The mill's cold chamber is a tray that hangs under a steel deck without touching it. This part is the flange at the tray's top by which it hangs.

All sizes are from the tray's centre. The wall below is 1 mm stainless sheet, 296 mm square outside, with 20 mm corners. M4 studs come down from the deck at (±163, ±80) and (±80, ±163). On each, a nylon spacer 8 mm across sits above the flange and a nut 10 mm across below it. A strip of sealing foam, closed-cell polyethylene, 298 mm square inside and 314 mm outside, lies on top. The deck squeezes it from 6 to 4 mm. The insulation round the tray leaves a square of 345 mm.

With coil, insulation and fittings about 2.5 kg hangs here. The tray cools from 25 to -50 °C while the deck stays warm. Frost, melt water, detergent and 70% ethanol reach the inner edge. Make it for 300 machines a year.

The tray weighs 25 N, but the foam pushes harder. Squeezed by a third, a soft grade presses with about 50 kPa, which on its 9400 mm² makes 470 N. Eight studs share 495 N, about 62 N each. At the wall, 15 mm inside the studs, a 30 mm wide strip of 1 mm sheet sees 62 x 15 / (30 x 1² / 6) = 186 MPa. The steel yields at 205 MPa, so thin sheet will do, but with only a tenth to spare: the foam must be no firmer than this. The rim is laser-cut from 1 mm stainless steel 304, the same thickness as the wall, so both edges melt evenly when they are welded.

Its inner edge is 294 mm square and lies flush with the wall's inside, which leaves no ledge to collect water. Outside it measures 344 mm. That puts 9 mm of metal beyond the centres of the studs, so nuts and spacers bear fully.

The holes are 5.5 mm for 4 mm studs. Over 326 mm the cold tray shrinks by 326 x 0.000016 x 75 = 0.4 mm against the deck. The play takes that up, together with errors in placing the studs. The corners are rounded in line with the tray's.

CAD program (FreeCAD, mm):

```python
"""Tray rim."""

import FreeCAD as App
import Part
from FreeCAD import Vector

SIDES = (-1, 1)
CLEAR = {3: 3.4, 4: 4.5, 5: 5.5, 6: 6.6}


def grid(across, along, x=0, y=0):
    return [(x + i * across / 2, y + j * along / 2) for j in SIDES for i in SIDES]


TRAY = 296
TRAY_R = 20
TRAY_T = 1
RIM = 344
TRAY_STUDS = grid(326, 160) + grid(160, 326)


def rounded_plate(side, radius, thick):
    """Square plate centred on the origin, with its upright edges rounded."""
    plate = Part.makeBox(side, side, thick, Vector(-side / 2, -side / 2, 0))
    upright = [e for e in plate.Edges if e.BoundBox.ZLength > thick / 2]
    return plate.makeFillet(radius, upright)


def holes(piece, points, d, deep):
    """Holes in the piece, to that depth on both sides of each point."""
    return piece.cut([Part.makeCylinder(d / 2, 2 * deep, Vector(x, y, -deep)) for x, y in points])


inside = TRAY - 2 * TRAY_T
outside = RIM
t = TRAY_T
studs = TRAY_STUDS

frame = rounded_plate(outside, TRAY_R + (outside - TRAY) / 2, t)
frame = frame.cut(rounded_plate(inside, TRAY_R + (inside - TRAY) / 2, t))
frame = holes(frame, studs, CLEAR[5], t)

result = frame.removeSplitter()
Part.show(result)
```
